- Carries the encoder's magnet on the rear end of a servo motor's shaft, in front of a magnetic sensor chip.
- Datum: a shoulder on the steel shaft. From there a 6 mm stub runs 5.5 mm to the rear.
- The magnet is a disc, 6 mm across and 2.5 mm thick, magnetised across its diameter. Its rear face must lie 10.0 mm behind the shoulder, on the shaft's axis.
- The magnet goes in last.
- The part turns inside a 16 mm hole in the housing, at up to 4,000 rpm.
- Steel near the magnet would weaken and bend its field.
- 1,500 a year.

Brass suits both needs: it doesn't carry the magnet's field, and C360 turns quickly to a clean bore. It is a plain lathe part, 9 mm across and 10 mm long, with 3.5 mm to spare all round in the housing's hole.

One end butts on the shaft's shoulder. The other end is flush with the magnet. The floor of the magnet's pocket lies 7.5 mm from the shoulder; that and the magnet's own 2.5 mm set its position, and no gauge is needed when gluing.

Both bores are 6.04 mm, leaving 0.04 mm for adhesive. The magnet's pocket is 2.5 mm deep. A 1.5 mm web behind it stops the magnet, and the shaft's end stays 2 mm away from it.

The web has a 4 mm hole. Air leaves through it when the hub is pushed onto the wet stub.

CAD program (CadQuery, mm):

```python
"""Encoder hub.

The shaft's shoulder lies at z = 25 and the magnet's rear face at z = 15; z grows toward the front of the motor.
"""

import cadquery as cq

EDGE = 0.3  # broken edges
LEAD = 0.5  # gap between the shaft's end and the web
BOND = 0.04  # play of a bonded seat, on the diameter
SHAFT_TAIL_Z = 19.5
ENCODER_HUB_D, ENCODER_HUB_Z, ENCODER_HUB_END = 9, 15, 25
TARGET_D, TARGET_T = 6, 2.5
HUB_BORE, HUB_WEB_D = TARGET_D + BOND, 4
HUB_OUTSIDE = [(ENCODER_HUB_D - 2 * EDGE, ENCODER_HUB_END), (ENCODER_HUB_D, ENCODER_HUB_END - EDGE), (ENCODER_HUB_D, ENCODER_HUB_Z)]
HUB_SHAFT_SIDE = [(HUB_BORE + 2 * EDGE, ENCODER_HUB_END), (HUB_BORE, ENCODER_HUB_END - EDGE), (HUB_BORE, SHAFT_TAIL_Z - LEAD), (HUB_WEB_D, SHAFT_TAIL_Z - LEAD)]
HUB_MAGNET_SIDE = [(HUB_BORE + 2 * EDGE, ENCODER_HUB_Z), (HUB_BORE, ENCODER_HUB_Z + EDGE), (HUB_BORE, ENCODER_HUB_Z + TARGET_T), (HUB_WEB_D, ENCODER_HUB_Z + TARGET_T)]
rows = [*HUB_OUTSIDE, *HUB_MAGNET_SIDE, *HUB_SHAFT_SIDE[::-1]]

body = (
    cq.Workplane("XZ")
    .polyline([(d / 2, z) for d, z in rows])
    .close()
    .revolve(360, (0, 0), (0, 1))
)

result = body
```
